On a water monitor the nozzle is raised by a swivel with a level axis. An elbow leads the water from that swivel into the nozzle and carries the nozzle. Take z along the swivel's axis from its face into the elbow, and x along the nozzle.

1. The nozzle's axis crosses z at right angles, at most 85 mm from the swivel's face. The nozzle's joint is at most 95 mm from z.
2. Both neighbours have a 60 mm bore, a flat face, a 67.9 mm register 2.5 mm high, and six M6 screws on a 91 mm circle. The first lies 30 degrees from the plane of the two axes at the swivel, and in that plane at the nozzle.
3. 40 L/s at up to 16 bar; recoil of 1.8 kN back along x.
4. End stops: a fixed 10 mm pin, 73.5 mm from z, stands 14 mm past the swivel's face. It lies at -67.5 degrees from x with the nozzle level and at +17.5 degrees with it fully raised. Stop the elbow 2 degrees beyond each.

The bend is kept tight, because the recoil bends the swivel joint by its distance from the face. A 58 mm bend radius puts the nozzle's axis 74 mm out, which makes 1.8 x 74 = 133 N m. With 16 bar behind it, the worst M6 screw carries 2.3 kN, or 113 MPa.

Between the 60 mm joints the bore opens to 76 mm. Water then takes the turn at 8.8 m/s instead of 14. The 4 mm wall would see 15 MPa in a straight tube. On the inside of so tight a bend it sees 33 MPa, about a sixth of what makes cast 304 yield.

Such a passage can't be drilled, so the elbow is investment cast in 304. Both flanges are 16 mm thick, for blind threads, and are milled with a register and an O-ring groove. The nozzle's flange lies far from the riser on the swivel's flange, and the 4 mm wall between them freezes first. Chills do little in a shell that is poured hot, so the nozzle's flange gets a riser of its own.

The swivel's flange is 135 mm wide. Two M8 threads in its rim, at 28.5 and -78.5 degrees, take cap screws whose 13 mm heads meet the pin.

The part in CadQuery (millimetres):

```python
"""Outlet elbow."""

import math
import cadquery as cq

PITCH = {3: 0.5, 4: 0.7, 5: 0.8, 6: 1, 8: 1.25, 10: 1.5, 12: 1.75, 16: 2}
SOCKET_HEAD = {3: (5.5, 2.5), 4: (7, 3), 5: (8.5, 4), 6: (10, 5), 8: (13, 6), 10: (16, 8)}  # head, key
RING_CORD, THIN_CORD = 3, 1.5
RING_GROOVE = {RING_CORD: (4, 2.3), THIN_CORD: (2, 1.2)}  # width and depth of an O-ring's face groove
SWIVEL_RING = 73
WHEEL_TEETH = 56
DRUM_D = 135
WATER_D = 60
SPIGOT_PILOT = 68
DOWEL_D = 10
DOWEL_R = 73.5
DOWEL_ANGLE = 22.5
OVERRUN = 2
ROTOR_PCD = 91
TUBE_D = 84
TUBE_WALL = 4
FLANGE_T = 16
OUTLET_R, OUTLET_RUN = 58, 86
OUTLET_H = OUTLET_R + FLANGE_T
TILT_CLOCK = 4 * 360 / WHEEL_TEETH  # as drawn, the nozzle leans 25.7 degrees from upright: four teeth of the swivel's worm wheel
ELEVATION = 90 - TILT_CLOCK
TILT_RANGE = (-ELEVATION, 85 - ELEVATION)
BODY_D = 104


def turned(corners):
    """A solid turned about Z from its (radius, z) corners."""
    return cq.Workplane("XZ").polyline(corners).close().revolve(360, (0, 0, 0), (0, 1, 0)).val()


def threaded(d, depth, drill, drill_depth):
    """A blind thread down from the origin, with its drilled hole and the drill's point."""
    return turned([
        (0, 0), (d / 2, 0), (d / 2, -depth), (drill / 2, -depth),
        (drill / 2, -drill_depth), (0, -drill_depth - 0.3 * drill),
    ])


def tapped(d, depth):
    """A blind thread down from the origin, drilled three pitches deeper."""
    return threaded(d, depth, round(d - PITCH[d] + 0.01, 1), depth + 3 * PITCH[d])


def ring_groove(bore, cord=RING_CORD):
    """A face groove down from the origin, for an O-ring of that bore."""
    width, depth = RING_GROOVE[cord]
    return (
        cq.Workplane("XY")
        .circle((bore + cord + width) / 2)
        .circle((bore + cord - width) / 2)
        .extrude(-depth)
        .val()
    )


def swept(d, low, end):
    """A round bar up from z = low, round the elbow's bend and out to x = end."""
    way = (
        cq.Workplane("XZ")
        .moveTo(0, low)
        .lineTo(0, OUTLET_H - OUTLET_R)
        .tangentArcPoint((OUTLET_R, OUTLET_H), relative=False)
        .lineTo(end, OUTLET_H)
    )
    return (
        cq.Workplane("XY", origin=(0, 0, low))
        .transformed(rotate=(0, 0, 40))
        .circle(d / 2)
        .sweep(way)
    )


def turn(angle):
    return cq.Location((0, 0, 0), (0, 0, 1), angle)


def facing_x(origin):
    """A place with its z axis along +X."""
    return cq.Location(cq.Plane(origin=origin, xDir=(0, 1, 0), normal=(1, 0, 0)))


def round_of(pcd, count, start=0):
    return [turn(start + 360 * k / count) * cq.Location((pcd / 2, 0, 0)) for k in range(count)]


FLIP = cq.Location((0, 0, 0), (1, 0, 0), 180)


def flange(d, thick):
    """A cast flange below the origin, blended into the tube."""
    return (
        cq.Workplane("XZ")
        .moveTo(0, 0)
        .lineTo(d / 2, 0)
        .lineTo(d / 2, 3 - thick)
        .tangentArcPoint((-3, -3))
        .lineTo(TUBE_D / 2 + 3, -thick)
        .lineTo(TUBE_D / 2 - 2, -thick - 5)
        .lineTo(0, -thick - 5)
        .close()
        .revolve(360, (0, 0, 0), (0, 1, 0))
        .val()
    )


def throat(thick, past):
    """The waterway through a flange, below the origin."""
    return turned([
        (0, past), (WATER_D / 2, past), (WATER_D / 2, -4),
        (TUBE_D / 2 - TUBE_WALL - 0.5, 1 - thick), (0, 1 - thick),
    ])


def spigot_face():
    """Register, O-ring groove and six threads, below the origin."""
    register = cq.Workplane("XY").circle(SPIGOT_PILOT / 2).extrude(-3).val()
    thread = threaded(6, 11, 5, 13)
    return [register, ring_groove(SWIVEL_RING)] + [thread.moved(place) for place in round_of(ROTOR_PCD, 6, 30)]


def stop_screws(low, high):
    """Two places on the rim of an elbow's flange, z outward, for a rotor that turns between these angles."""
    reach = OVERRUN + math.degrees(math.asin((DOWEL_D + SOCKET_HEAD[8][0]) / 2 / DOWEL_R))
    return [turn(DOWEL_ANGLE - angle) * facing_x((DRUM_D / 2, 0, 7)) for angle in (low - reach, high + reach)]


TILT_STOPS = stop_screws(*[TILT_CLOCK - angle for angle in TILT_RANGE[::-1]])
OUTLET_END = facing_x((OUTLET_RUN, 0, OUTLET_H))


def outlet_outside():
    return (
        swept(TUBE_D, 8, OUTLET_RUN - 8)
        .union(cq.Workplane(obj=flange(DRUM_D, FLANGE_T).moved(FLIP)))
        .union(cq.Workplane(obj=flange(BODY_D + 2, FLANGE_T).moved(OUTLET_END)))
    )


def outlet_core(past=2):
    core = swept(TUBE_D - 2 * TUBE_WALL, FLANGE_T - 1, OUTLET_RUN - FLANGE_T + 1)
    for end in (FLIP, OUTLET_END):
        core = core.union(cq.Workplane(obj=throat(FLANGE_T, past).moved(end)))
    return core


outlet = outlet_outside().cut(outlet_core())
for end in (FLIP, OUTLET_END):
    for tool in spigot_face():
        outlet = outlet.cut(cq.Workplane(obj=tool.moved(end)))
for place in TILT_STOPS:
    outlet = outlet.cut(cq.Workplane(obj=tapped(8, 12).moved(place)))

result = outlet
```
